A pusher motor sits on top of a model aircraft's pylon, in a housing split along its middle plane. This part is the right half.

Datum: the centre of the motor's mounting face, with x aft along the shaft, y right and z up (mm).

- Motor: 39 across, with M3 holes in this half at (y 6.7, z 6.7) and (8.8, −8.8). The shaft's end and three 3 mm leads pass through the face on the middle plane, the leads round z −13.8.
- Pylon: a thin hollow shell, cut at 45° to the shaft through (x −61, z 21.5). Screws of 2.2 mm enter its side at (−53, 3) and (−28, −22), in dimples whose floors are 0.9 thick and lie 19.4 and 21.4 out from the middle plane.
- Left half: round spigots 4.4 across and 1.1 long, with screw pilots, at (−49, 17), (−8, 16) and (−11, −21).
- Loads: 25 N of thrust, 0.44 N·m of torque, and motor heat.
- The outside continues the pylon, and warm air must get out.

Yearly need: 4,000.

Thrust, torque and heat all enter through the motor's face, so I choose glass-filled nylon, injection moulded. Splitting the housing lengthwise lets each half draw sideways, with the mounting wall formed in one piece with the skin. The two M3 holes run across that draw, so a slide in the mould forms them.

The skin is 1.6 mm. The mounting wall is 2.5 mm at the middle plane and thickens outward with its draft. Half of the shaft's 8 mm hole and of the leads' 7 mm hole lies in this part.

Two tongues, 5 mm wide and 11.5 mm long, reach into the pylon behind its side screws. The screws bite into 5.5 mm of nylon and not into the thin shell.

Three bosses receive the left half's spigots, which line up the halves. The recesses are 1.3 mm deep, 0.2 mm more than the spigots' length: at just that length, a spigot moulded a little long would hold the halves apart. The bosses' wells sink the screw heads and leave a 1.5 mm floor over the recesses. Half of a slot in the top lets the warm air out.

CAD program (CadQuery, mm):

```python
"""Right motor cap.

The figures are in the aircraft's frame: x aft from the nose, y right, z up from the ground under the main tyres.
Only the holes for the motor's screws and leads are placed from its shaft, in the plane of the mounting face.
The finished part is then moved to the centre of the motor's mounting face, with x aft along the shaft.
"""

import math
from functools import cache
import cadquery as cq

WALL = 0.9
FRAMES = [
    (0, 148, 4, 149, 5, 150, 4.5, 151, 152.5),
    (7, 145.5, 9.5, 147.5, 12, 150, 10, 153, 160),
    (20, 139, 17, 143, 20.5, 150, 17, 160, 171),
    (40, 126, 25, 131, 29, 150, 24, 171, 184),
    (70, 106, 32, 115, 37.5, 149, 32.5, 180, 200),
    (115, 100, 42, 114, 45, 148, 41, 187, 219),
    (160, 96, 46, 113, 48.5, 148, 44.5, 193, 236),
    (200, 94, 46.5, 113, 49.5, 149, 45.5, 197, 248),
    (250, 92, 44.5, 112, 49, 152, 44.5, 203, 259),
    (290, 91, 41.5, 111, 46.5, 159, 41.5, 213, 263.5),
    (350, 91, 37, 110, 42, 178, 37, 227, 266),
    (420, 91.5, 31.5, 109, 35, 200, 31, 239, 269.5),
    (480, 92, 28, 108, 28.5, 212, 25.5, 254, 277),
    (545, 93, 26, 107, 24.5, 220, 21, 267, 287),
    (620, 94, 25, 106, 25, 200, 21, 240, 262),
    (750, 95, 23.5, 106, 23.5, 165, 20, 185, 205),
    (940, 96, 19, 106, 19, 150, 17, 165, 180),
    (1020, 96, 19, 106, 19, 150, 17, 165, 180),
    (1065, 97, 16.5, 106, 16.5, 150, 15, 165, 180),
    (1115, 100, 13, 107, 13, 150, 12, 165, 180),
]
SPINE = [
    (560, 268, 22.5, 22, 0.55), (553, 255, 22.5, 22, 0.55), (546.5, 243, 23, 22.5, 0.55), (543.3, 233, 23.5, 23, 0.55),
    (542, 221, 24.5, 24, 0.55), (541.5, 205, 25, 24, 0.55), (542, 187, 25.5, 24, 0.55), (544.5, 170, 26, 23, 0.55),
    (551, 156, 26, 21, 0.5), (563, 146.5, 26, 19, 0.5), (580, 141, 25.5, 17, 0.45), (602, 139, 25, 15, 0.45),
    (635, 139, 25, 14, 0.4), (690, 139, 24, 14, 0.4), (760, 139, 23.5, 14, 0.35), (850, 139, 21, 13, 0.3),
    (940, 139, 19, 12, 0.25), (1020, 139, 19, 10, 0.25), (1065, 139, 16.5, 9, 0.25), (1125, 139, 13, 9, 0.25),
]
SEAM_TOP, SEAM_ANGLE = (479, 277), 35  # between pylon and motor cap
CAP_SCREWS = [(490, 260, 19.4), (519, 240, 21.4)]
SIDE_HOLE = 2.5
PILOT = 1.7
SEAT_PLAY = 0.1
MOTOR_AT, MOTOR_TILT = (543, 0, 266.5), 10
MOTOR_HOLES = [(9.5, 45), (12.5, 135), (9.5, 225), (12.5, 315)]  # standard 19 and 25 cross, M3: radius, angle
CAP_WALL, CAP_FIREWALL, CAP_TAB_T, CAP_TAB_W, CAP_TAB_L = 1.6, 2.5, 5.5, 5, 11.5
CAP_WIRES, CAP_SHAFT_HOLE, CAP_VENT = (-13.8, 7), 8, (507.5, 17, 5)  # place and size of each
CAP_JOINS = [(492, 275), (532, 281), (536, 244)]  # x and z of the screws that join the cap's halves, from the right
CAP_BOSS, CAP_WELL, CAP_FLOOR, CAP_SPIGOT = 6.8, 4.6, 2.8, (4.4, 1)


def sin(degrees):
    return math.sin(math.radians(degrees))


def cos(degrees):
    return math.cos(math.radians(degrees))


def tan(degrees):
    return math.tan(math.radians(degrees))


def steps(start, end, count):
    return [start + (end - start) * k / (count - 1) for k in range(count)]


def eased(rows, at):
    """The row at that station, on curves that pass through the given rows and never overshoot them."""
    k = max(0, min(sum(r[0] <= at for r in rows), len(rows) - 1) - 1)
    rates = [[(v - u) / (b[0] - a[0]) for u, v in zip(a, b)] for a, b in zip(rows, rows[1:])]
    slopes = [[2 * p * q / (p + q) if p * q > 0 else 0 for p, q in zip(rates[max(i - 1, 0)], rates[min(i, len(rates) - 1)])] for i in (k, k + 1)]
    h = rows[k + 1][0] - rows[k][0]
    t = (at - rows[k][0]) / h
    return [(1 + 2 * t) * (1 - t) ** 2 * a + t * (1 - t) ** 2 * h * p + t * t * (3 - 2 * t) * b + t * t * (t - 1) * h * q for a, b, p, q in zip(rows[k], rows[k + 1], *slopes)]


def outline(points, corners):
    """A closed outline that is smooth from each corner (a place in the list) to the next."""
    ring = [*points, *points]
    runs = [ring[a:b + 1] for a, b in zip(corners, [*corners[1:], corners[0] + len(points)])]
    return cq.Wire.assembleEdges([cq.Edge.makeLine(*run) if len(run) == 2 else cq.Edge.makeSpline(run, parameters=list(range(len(run)))) for run in runs])


def inset(rings, wall):
    """Sections of the surface that lies one wall inside the given sections."""
    inner = []
    for i, ring in enumerate(rings):
        before, after = rings[max(i - 1, 0)], rings[min(i + 1, len(rings) - 1)]
        axis = sum((p.cross(q) for p, q in zip(ring, [*ring[1:], ring[0]])), cq.Vector()).normalized()
        inner.append([])
        for j, p in enumerate(ring):
            coming, going = (p - ring[j - 1]).normalized(), (ring[(j + 1) % len(ring)] - p).normalized()
            inward, along = axis.cross(coming + going).normalized(), after[j] - before[j]
            inner[-1].append(p + inward * (wall * math.hypot(1, along.dot(inward) / along.dot(axis))))
    return inner


def block(x0, x1, y0, y1, z0, z1):
    return cq.Solid.makeBox(abs(x1 - x0), abs(y1 - y0), abs(z1 - z0), cq.Vector(min(x0, x1), min(y0, y1), min(z0, z1)))


def wedge(x0, x1, y0, y1, z0, z1, draft=1.0):
    """A block that narrows from z0 to z1."""
    d = abs(z1 - z0) * tan(draft)
    (x0, x1), (y0, y1) = sorted((x0, x1)), sorted((y0, y1))
    sections = [
        cq.Wire.makePolygon([cq.Vector(x0 + e, y0 + e, z), cq.Vector(x1 - e, y0 + e, z), cq.Vector(x1 - e, y1 - e, z), cq.Vector(x0 + e, y1 - e, z)], close=True)
        for z, e in ((z0, 0), (z1, d))
    ]
    return cq.Solid.makeLoft(sections, True)


def peg(start, end, d, draft=0.0):
    """A round bar, d across at its start, that narrows by the draft."""
    start = cq.Vector(*start)
    way = cq.Vector(*end) - start
    if draft:
        return cq.Solid.makeCone(d / 2, d / 2 - way.Length * tan(draft), way.Length, start, way)
    return cq.Solid.makeCylinder(d / 2, way.Length, start, way)


def largest(shape):
    return max(shape.Solids(), key=lambda s: s.Volume())


def hollow(outer, inner, plane):
    """The wall between two bodies, on the near side of a plane at which it is open."""
    faces, ends = [], []
    for body in (outer, inner):
        for f in largest(body.cut(block(-900, 900, -900, 900, 0, 1500).moved(plane.location))).Faces():
            at_plane = f.geomType() == "PLANE" and abs(plane.toLocalCoords(f.Center()).z) < 1e-4
            (ends if at_plane else faces).append(f)
    rim = cq.Face.makeFromWires(ends[0].outerWire(), [ends[1].outerWire()])
    return cq.Solid.makeSolid(cq.Shell.makeShell([*faces, rim]))


def bezier(a, b, c, d, count):
    return [tuple((1 - t) ** 3 * p + 3 * t * (1 - t) ** 2 * q + 3 * t * t * (1 - t) * r + t ** 3 * s for p, q, r, s in zip(a, b, c, d)) for t in steps(0, 1, count)]


def frame(x):
    """Points round the fuselage at x: belly, flank, side and crown."""
    _, keel, bilge_y, bilge_z, chine_y, chine_z, y, z, crown = eased(FRAMES, x)
    corner = y + (y - chine_y) / (z - chine_z) * (crown - z) * 0.8
    belly = bezier((0, keel), (0.45 * bilge_y, keel), (0.85 * bilge_y, keel + 0.25 * (bilge_z - keel)), (bilge_y, bilge_z), 6)
    top = bezier((y, z), (y + 0.69 * (corner - y), z + 0.55 * (crown - z)), (0.58 * corner, crown), (0, crown), 7)
    half = [*belly, (chine_y, chine_z), *top]
    return [cq.Vector(x, a, b) for a, b in half] + [cq.Vector(x, -a, b) for a, b in half[-2:0:-1]]


FRAME_CORNERS = [5, 6, 7, 19, 20, 21]


def hull(wall, start):
    stations = [1.5 * wall, 4.5, 8, 13, 20, 29, 40, 52, 66, 82, *range(100, 580, 24), *range(590, 1116, 35)]
    rings = [frame(x) for x in stations if x >= start]
    return cq.Solid.makeLoft([outline(ring, FRAME_CORNERS) for ring in (inset(rings, wall) if wall else rings)])


def spine_cut(wall=0.0):
    """What rounds the pylon's trailing edge and the boom's back."""
    sections = []
    for i, (x, z, half, depth, roundness) in enumerate(SPINE):
        before, after = (cq.Vector(r[0], 0, r[1]) for r in (SPINE[max(i - 1, 0)], SPINE[min(i + 1, len(SPINE) - 1)]))
        at = cq.Vector(x, 0, z)
        way = sum((v.normalized() for v in (at - before, after - at) if v.Length), cq.Vector()).normalized()
        inward, points = cq.Vector(way.z, 0, -way.x), []
        for t in (1.15 * sin(a) / sin(70) for a in steps(-70, 70, 17)):
            slope = depth / half * (2 * roundness * t + 6 * (1 - roundness) * t ** 5)
            shift = wall / math.hypot(1, slope)
            points.append(at + cq.Vector(0, half * t - shift * slope, 0) + inward * (depth * (roundness * t * t + (1 - roundness) * t ** 6) + shift))
        sections.append(outline([*points, *(at + cq.Vector(0, side * 1.5 * half, 0) - inward * 6 for side in (1, -1))], [0, 16, 17, 18]))
    level = [row[1] for row in SPINE].index(SPINE[-1][1])
    return cq.Solid.makeLoft(sections[:level + 1]).fuse(cq.Solid.makeLoft(sections[level:], True))


MOTOR = cq.Plane(MOTOR_AT, (0, 1, 0), (cos(MOTOR_TILT), 0, sin(MOTOR_TILT)))  # z runs aft along the shaft, y is up
SEAM = cq.Plane((SEAM_TOP[0], 0, SEAM_TOP[1]), (cos(SEAM_ANGLE), 0, -sin(SEAM_ANGLE)), (sin(SEAM_ANGLE), 0, cos(SEAM_ANGLE)))


@cache
def skin(wall=0.0, start=0):
    """Pod, canopy, pylon, motor cap and boom as one body; with a wall, the room in it."""
    cut = hull(wall, start).cut(spine_cut(wall)).cut(block(-40, 40, -30, 60, -wall, 60).moved(MOTOR.location))
    return min(cut.Solids(), key=lambda s: s.Center().x)


CAP = cq.Plane(MOTOR_AT, MOTOR.zDir, MOTOR.yDir)  # x runs aft along the shaft
ALONG_Y = cq.Plane((0, 0, 0), (1, 0, 0), (0, 1, 0))  # its y is down


def cap_tabs():
    """Two tongues a side that reach into the pylon, in the seam's frame: along the seam, and outer half width."""
    return [(SEAM.toLocalCoords(cq.Vector(x, 0, z)).x, y - WALL - SEAT_PLAY) for x, z, y in CAP_SCREWS]


@cache
def over_seam(wall=0.0):
    """The pylon's top, from a little under the seam; with a wall, the room in it."""
    return skin(wall, 400 if wall else 0).intersect(block(-20, 120, -50, 50, -10, 80).moved(SEAM.location))


def cap_room():
    """All that lies on the right, over the seam; the seam's face has draft."""
    room = cq.Workplane("YZ", origin=(-20, 0, 0)).polyline([(0, 0), (40, 40 * tan(0.55)), (40, 80), (0, 80)]).close().extrude(140)
    return room.val().moved(SEAM.location)


def firewall_t(y):
    return CAP_FIREWALL + abs(y) * tan(0.55)


def firewall_holes():
    """The right half's motor screws, and the holes for the shaft's end and the motor leads."""
    holes = [*((r * cos(a), r * sin(a), 3.3) for r, a in MOTOR_HOLES if cos(a) > 0), (0, 0, CAP_SHAFT_HOLE), (0, *CAP_WIRES)]
    return [peg((y, up, 1), (y, up, -CAP_FIREWALL - 0.6), d).moved(MOTOR.location) for y, up, d in holes]


def cap_vent():
    x, length, width = CAP_VENT
    return cq.Workplane("XY", origin=(x, 0, SEAM_TOP[1] - 5)).slot2D(length, width).extrude(20).val()


def cap_wells():
    """In the right half: the wells for the screws' heads, and their holes."""
    return [hole for x, z in CAP_JOINS for hole in (peg((x, CAP_FLOOR, z), (x, 30, z), CAP_WELL, -0.55), peg((x, CAP_SPIGOT[1] + 0.1, z), (x, CAP_FLOOR, z), SIDE_HOLE))]


def group(shapes):
    return cq.Workplane("XY").newObject(shapes)


def cap_half():
    """The right half of the motor cap. The left half's bosses have the pilots, and enter those of the right half."""
    spigot_d, spigot_l = CAP_SPIGOT
    tongues = [
        wedge(u - CAP_TAB_W / 2, u + CAP_TAB_W / 2, -5, CAP_TAB_L, 26, y - CAP_TAB_T, 0.55).moved(SEAM.location * ALONG_Y.location)
        for u, y in cap_tabs()
    ]
    firewall = (
        cq.Workplane("XZ")
        .polyline([(-1, 1), (30, 1), (30, -firewall_t(30)), (0, -firewall_t(0)), (-1, -firewall_t(0))])
        .close()
        .extrude(40, both=True)
        .val()
        .moved(MOTOR.location)
    )
    under_seam = cq.Plane(SEAM.toWorldCoords((0, 0, -1)), SEAM.xDir, SEAM.zDir * -1)
    half = (
        cq.Workplane(obj=hollow(over_seam(), over_seam(CAP_WALL), under_seam))
        .union(group([shape.intersect(over_seam(WALL)) for shape in (firewall, *tongues)]))
        .intersect(cap_room())
        .union(group([tongue.intersect(block(400, 600, 0, y, 200, 300)) for tongue, (_, y) in zip(tongues, cap_tabs())]))
        .union(group([peg((x, 0, z), (x, 26, z), CAP_BOSS, -0.55).intersect(over_seam(WALL)) for x, z in CAP_JOINS]))
        .cut(group([*cap_wells(), *(peg((x, 0, z), (x, spigot_l + 0.3, z), spigot_d + 0.15) for x, z in CAP_JOINS)]))  # 0.2 deeper than the spigots are long
        .cut(group([cap_vent(), *firewall_holes(), *(peg((x, y, z), (x, y - CAP_TAB_T - 2, z), PILOT) for x, z, y in CAP_SCREWS)]))
    )
    return CAP.toLocalCoords(half.solids().val())


result = cq.Workplane(obj=cap_half())
```
